Design the clamp plate that holds an adjustable stop block from the far side of a slotted web. Datum: the shaft's axis and the web's rear face; angles run from the block's middle.

- The slot is curved, 4.5 mm wide at a radius of 13.2 mm. The web is solid from 7.5 mm radius to the slot, and from the slot to a wall at 17.7.
- An M4 screw with a 7 mm head passes at radius 13.2 and −3°, and pulls up to about 4,900 N, at its top torque of 3.9 N m.
- The block's key, 2.2 mm wide, stands 1.0 mm out of the slot. It starts 3.6 mm to the positive side of the middle line and ends at 20°. The plate must not turn on the screw.
- Two plates sit side by side with their middles as little as 54° apart.
- The M4 x 10 screw needs at least 4 mm of thread beyond the 2.5 mm web.
- Yearly need: 40,000.

The plate must bridge the slot and bear on both sides of it. It is 8.5 mm wide, which gives about 2 mm of bearing on each side at its middle. Its back is curved to follow the wall, and its ends close in like a keystone: at 48° it leaves 6° to its neighbour.

One end has a straight notch, 3 mm wide, for the block's curved key, with about 0.2 mm of play outside the key and 0.3 mm inside it, so the plate follows the block and can't turn as the screw is tightened. It is 3 mm thick, which leaves the screw 4.5 mm of thread.

The clamp force bends the plate across the slot, where hole and notch leave only about 5 mm of section. So it is C45, hardened and tempered, then zinc plated.

The outline is blanked from strip. Only 1.9 mm of steel lies between hole and notch, too little to punch in a 3 mm plate, so the 4.3 mm hole is drilled.

CAD program (FreeCAD, mm):

```python
"""Block retainer."""

import FreeCAD as App
import Part
from FreeCAD import Vector
from math import cos, radians, sin, sqrt, tan

M4_CLOSE = 4.3
TRACK_R = 13.2
BLOCK_RETAINER_T, BLOCK_RETAINER_W, BLOCK_RETAINER_ANGLE, BLOCK_RETAINER_ARC = 3, 8.5, 48, 36
KEY_W = 2.2
KEY_Y = 3.6
KEY_PLAY = 0.2
BLOCK_SCREW_ANGLE = -3  # away from the key, so that the retainer keeps about 2 mm of steel round its hole


def lean(length, angle):
    """How far a face with this draft leans over this length."""
    return length * tan(radians(angle))


def polar(r, angle):
    return r * cos(radians(angle)), r * sin(radians(angle))


BLOCK_SCREW_AT = polar(TRACK_R, BLOCK_SCREW_ANGLE)


def outline(corners):
    """A closed face through corners (u, v, radius), each of them round."""
    points = [Vector(u, v, 0) for u, v, radius in corners]
    arcs = []
    for i, (u, v, radius) in enumerate(corners):
        point = points[i]
        back = (points[i - 1] - point).normalize()
        ahead = (points[(i + 1) % len(points)] - point).normalize()
        half = back.getAngle(ahead) / 2
        setback = radius / tan(half)
        middle = point + (back + ahead).normalize() * (radius / sin(half) - radius)
        arcs.append((point + back * setback, middle, point + ahead * setback))

    edges = []
    for i, (start, middle, end) in enumerate(arcs):
        edges.append(Part.Arc(start, middle, end).toShape())
        edges.append(Part.LineSegment(end, arcs[(i + 1) % len(arcs)][0]).toShape())
    return Part.Face(Part.Wire(edges))


def block_retainer_corners():
    """A keystone plate that spans the slot; its back follows the ring's wall, and one end is notched for the block's key."""
    inner, outer, notch = TRACK_R - BLOCK_RETAINER_W / 2, TRACK_R + BLOCK_RETAINER_W / 2, KEY_W / 2 + 2 * KEY_PLAY
    key = sqrt(TRACK_R ** 2 - (KEY_Y + 2 * KEY_PLAY) ** 2)
    side, arc, floor = BLOCK_RETAINER_ANGLE / 2, BLOCK_RETAINER_ARC / 2, KEY_Y - KEY_PLAY
    x, y = polar(outer / cos(radians(side - arc)), side)
    return [(inner, -lean(inner, side), 0.8), (x, -y, 0.8), (outer / cos(radians(arc)), 0, outer), (x, y, 0.8),
            (key + notch, lean(key + notch, side), 0.4), (key + notch, floor, 0.4), (key - notch, floor, 0.4),
            (key - notch, lean(key - notch, side), 0.4), (inner, lean(inner, side), 0.8)]


retainer = outline(block_retainer_corners()).extrude(Vector(0, 0, BLOCK_RETAINER_T))
hole = Part.makeCylinder(M4_CLOSE / 2, BLOCK_RETAINER_T + 2, Vector(*BLOCK_SCREW_AT, -1))

result = retainer.cut(hole)
Part.show(result)
```
